A servo must drive a small steel pinion whose root circle is only 21.5 mm, so the servo's own screw circle can't be reached through it. Please design the piece between them.

Heights are from the servo's mounting face, on the output axis. The horn's face is at 6.2 mm, with a 10 mm pilot standing 1.4 mm proud and eight M2.5 threads on a 22 mm circle. The horn is 2.5 mm thick, and the servo's fixed case lies at 3.5 mm, so no screw may reach it. The pinion sits from 11 to 16 mm and has a hexagonal bore, 10 mm across flats; it is to be held on from outside.

A fixed bar leaves a round opening of 31 mm up to 8 mm high. Above 11 mm a neighbouring gear comes in to 11 mm from the axis.

Torque reaches 10 N m, in both directions. Twenty a year.

Two patterns have to meet in under 10 mm of height: a wide screw circle and a narrow hexagon. A turned flange with a milled hexagon does it in one piece of 7075-T6, anodised black.

The flange is 30 mm across and 2.8 mm thick. Its eight M2.5 x 5 countersunk screws lie flush and reach down to 4.0 mm: 2.2 mm of thread in the horn, and 0.5 mm clear of the case. Each takes 10 / (8 x 0.011) = 114 N. A 10 mm recess, 1.7 mm deep, centres on the pilot.

A 15 mm collar lifts the pinion to 11 mm, above the screws. The hexagon is 9.94 mm across flats, and retaining compound fills the play so that it doesn't knock on reversal. Its edge pressure is about 10,000 / (2 x 4.2 x 2.69²) = 165 MPa, about a third of yield.

The stub ends at 15.8 mm, 0.2 below the pinion's face, so a washer and screw in the M4 thread clamp the pinion itself.

CAD program (CadQuery, mm):

```python
"""Horn adapter."""

import math

import cadquery as cq

GEAR_H, GEAR_W = 11, 5
GEAR_TOP = GEAR_H + GEAR_W
SUNK = {2: (4.5, 1.24, 1.3), 2.5: (5.6, 1.55, 1.5), 3: (6.72, 1.86, 2), 4: (8.96, 2.48, 2.5)}
CLEAR = {2: 2.4, 2.5: 2.7, 3: 3.4, 4: 4.5}
HORN_H = 3.7
HORN_T = 2.5
HORN_CIRCLE = 22
HORN_SCREWS = 8
HORN_PILOT = 10
HEX_PLAY, HEX_CHAMFER = 0.06, 0.6  # retaining compound fills the play between the hexagon and the pinion's bore
ADAPTER_H, ADAPTER_D, ADAPTER_T, ADAPTER_COLLAR_D, ADAPTER_HEX, ADAPTER_RECESS = HORN_H + HORN_T, 30, 2.8, 15, 10, 1.7
ADAPTER_STUB_D = 11.3
ADAPTER_TOP = GEAR_TOP - 0.2

face = ADAPTER_H + ADAPTER_T

hexagon = (
    cq.Workplane("XY", origin=(0, 0, GEAR_H))
    .polygon(6, (ADAPTER_HEX - HEX_PLAY) / math.cos(math.radians(30)))
    .extrude(GEAR_W)
)
stub = (
    cq.Workplane("XY", origin=(0, 0, GEAR_H))
    .circle(ADAPTER_STUB_D / 2)
    .extrude(ADAPTER_TOP - GEAR_H)
    .faces(">Z")
    .edges()
    .chamfer(HEX_CHAMFER)
    .intersect(hexagon)
)

adapter = (
    cq.Workplane("XY", origin=(0, 0, ADAPTER_H))
    .circle(ADAPTER_D / 2)
    .extrude(ADAPTER_T)
    .faces(">Z")
    .workplane()
    .circle(ADAPTER_COLLAR_D / 2)
    .extrude(GEAR_H - face)
    .union(stub)
)
adapter = (
    adapter.copyWorkplane(cq.Workplane("XY", origin=(0, 0, ADAPTER_H)))
    .circle(HORN_PILOT / 2)  # centres on the horn's pilot
    .cutBlind(ADAPTER_RECESS)
    .copyWorkplane(cq.Workplane("XY"))
    .circle(4 / 2)
    .cutThruAll()
    .copyWorkplane(cq.Workplane("XY", origin=(0, 0, face)))
    .polarArray(HORN_CIRCLE / 2, 0, 360, HORN_SCREWS)
    .cskHole(CLEAR[2.5], SUNK[2.5][0], 90)
)

result = adapter
```
